- Earthed electrode at the bottom of a sputtering chamber. It faces an air plasma at about 7 Pa and collects stray metal, which users wipe off.
- Datum (mm): chamber axis, top face of the chamber base at z 0.
- Base: four M3 threads on a 70 circle, at 45° to the front. Metal spacers, 6 across, hold this part's underside at z 5; the screws earth it.
- Specimen stage: 50 across, on the axis, from z 4.4 to 7.9. It is electrically floating and must not touch this part.
- Glass wall: 120 inside.
- Pumping port: 10 across, in the base, 36 from the axis. This part covers it, yet all the gas must get past to reach it.
- No load but its own weight.
- Quantity: 200 a year.

A flat ring does this job, so I laser-cut it from 1 mm stainless 304. It carries only its own 60 g. The steel doesn't rust, stands the plasma, and is polished so that deposited metal wipes off.

- **Outside, 112 mm:** this leaves a 4 mm gap to the glass, and the chamber is pumped through it. The gap measures π/4 × (120² − 112²) = 1,460 mm², against 79 mm² for the port, so it hardly slows the pumping.
- **Hole, 55 mm:** the stage stands in it with 2.5 mm clear all round, which keeps it insulated and lets it be lifted out.
- **Width between them:** the ring runs from 27.5 to 56 mm off the axis. The port lies between 31 and 41 mm, so it is covered entirely, and a specimen dropped over it lands on the plate.
- **Screws:** four 3.4 mm holes for M3.

The model, in build123d:

```python
"""Floor plate. Earthed anode; the chamber is pumped through the gap round its rim.

Origin: the chamber's axis on the plate's underside, 5 above the top face of the chamber base.
"""

from math import cos, radians, sin
from build123d import *

ON_PLANE = (Align.CENTER, Align.CENTER, Align.MIN)
CLEAR = {3: 3.4, 4: 4.5, 5: 5.2}
LINER_D, LINER_T = 112, 1
FLOOR_HOLE = 55
FLOOR_PCD = 70
FLOOR_SCREWS = [(FLOOR_PCD / 2 * cos(radians(a)), FLOOR_PCD / 2 * sin(radians(a))) for a in range(45, 360, 90)]

with BuildPart() as plate:
    Cylinder(LINER_D / 2, LINER_T, align=ON_PLANE)
    Hole(FLOOR_HOLE / 2)
    with Locations(FLOOR_SCREWS):
        Hole(CLEAR[3] / 2)

result = plate.part
```
